The right end of a router's gantry gets a removable sheet cover, about 4 kg. It needs something to hang on.

Datum: y back from the beam's middle, z up from its underside, x out from the beam's end.
- Beam end: four M6 threads at y ±45, z 40 and 200.
- Column web: a steel edge 10 thick in the same plane, centred on y -73, with M5 threads at z -100 and -380.
- Cover: 1.5 sheet, open toward the beam. Outside it measures y -85 to 181 and z -425 to 295 at its mouth, which begins 4 out. Its flat top is 42 deep and its flat bottom 57.
- Drive motor: 86 square, axis at y 22.5, z -240. It ends 0.5 inside the beam's end, with its plug below it down to z -324. Fitters must get at both with the cover off.

The gantry jolts as it reverses, and the cover must not rattle. 120 a year.

With the cover off, motor and plug must be in reach, so this is a frame around a window and not a closed plate. The window is 150 x 270 mm with 15 mm corners, centred on the motor's axis in y. It spans z -380 to -110, which takes in the plug.

The frame is 4 mm S235, laser-cut, bent and powder coated, 262 mm wide and 715 mm high. It lies behind the cover's mouth and ends 2 mm inside the cover's outline at either side. Four M6 screws fix it to the beam and two M5 to the column's web, so the long lower half can't swing.

Two tabs, 120 mm wide, are bent outward at top and bottom and reach 35 mm into the cover, along its flat parts. Each has two M4 threads, 20 mm in from the mouth, for screws through the cover. The top tab carries the cover. At the bottom 2 mm of play makes it easy to slip on, and foam tape 3 mm thick fills that gap and stops the rattle.

CAD program (CadQuery, mm):

```python
"""Right cover frame. Its origin is the middle of the cover's mouth: x 4, y 48, z -65 from the brief's datum, with the axes the same way."""

from itertools import product as combinations
import cadquery as cq

CLEARANCE = {3: 3.4, 4: 4.5, 5: 5.5, 6: 6.6, 8: 9, 10: 11}


def row(count, pitch, middle=0):
    return [middle + (k - (count - 1) / 2) * pitch for k in range(count)]


SHEET, PLATE = 1.5, 10  # thickness of the cover and of the column's web
FIT_GAP = 2
BEAM_H = 240
WEB_Y = -78
PINION_Y = 22.5
END_D = 266
END_H = 720
END_Y = 48
END_Z = -65
FRAME_T, FRAME_TAB, FRAME_WINDOW = 4, (35, 120), (150, 270)
END_SCREW_X, END_SCREW_Y = 20, row(2, 80)
END_SCREW_D = 4
FRAME_FIX = list(combinations(row(2, 90), row(2, 160, BEAM_H / 2)))  # y and z from the beam's end
WEB_FIX = [(WEB_Y + PLATE / 2, z) for z in (-100, -380)]

y, low, high, (out, wide) = END_D / 2 - 2, SHEET + FIT_GAP - END_H / 2, END_H / 2 - SHEET, FRAME_TAB
bend = 2 * FRAME_T  # outer radius; the inner radius is the sheet's thickness

# The flat wall stops where the bends begin
wall = (
    cq.Workplane("YZ", origin=(0, 0, (low + high) / 2))
    .rect(2 * y, high - low - 2 * bend)
    .extrude(-FRAME_T)
)

# The tabs and their bends, as one folded strip
strip = (
    cq.Workplane("XZ")
    .moveTo(out, low)
    .lineTo(bend - FRAME_T, low)
    .tangentArcPoint((-bend, bend))
    .lineTo(-FRAME_T, high - bend)
    .tangentArcPoint((bend, bend))
    .lineTo(out, high)
    .lineTo(out, high - FRAME_T)
    .lineTo(FRAME_T, high - FRAME_T)
    .tangentArcPoint((-FRAME_T, -FRAME_T))
    .lineTo(0, low + bend)
    .tangentArcPoint((FRAME_T, -FRAME_T))
    .lineTo(out, low + FRAME_T)
    .close()
    .extrude(wide / 2, both=True)
)

window = (
    cq.Workplane("YZ", origin=(0, PINION_Y - END_Y, -180))
    .rect(*FRAME_WINDOW)
    .extrude(-FRAME_T)
    .edges("|X")
    .fillet(15)
)

# Tapped holes through both tabs
end_screws = (
    cq.Workplane("XY", origin=(0, 0, low))
    .pushPoints([(END_SCREW_X, screw_y) for screw_y in END_SCREW_Y])
    .circle(END_SCREW_D / 2)
    .extrude(high - low)
)

# Clearance holes for the screws into the beam's end and the column's web
beam_end = cq.Workplane("YZ", origin=(0, -END_Y, -END_Z))
frame_screws = beam_end.pushPoints(FRAME_FIX).circle(CLEARANCE[6] / 2).extrude(-FRAME_T)
web_screws = (
    cq.Workplane("YZ", origin=(0, -END_Y, -END_Z))
    .pushPoints(WEB_FIX)
    .circle(CLEARANCE[5] / 2)
    .extrude(-FRAME_T)
)

frame = (
    wall.union(strip)
    .cut(window)
    .cut(end_screws)
    .cut(frame_screws)
    .cut(web_screws)
)

result = frame
```
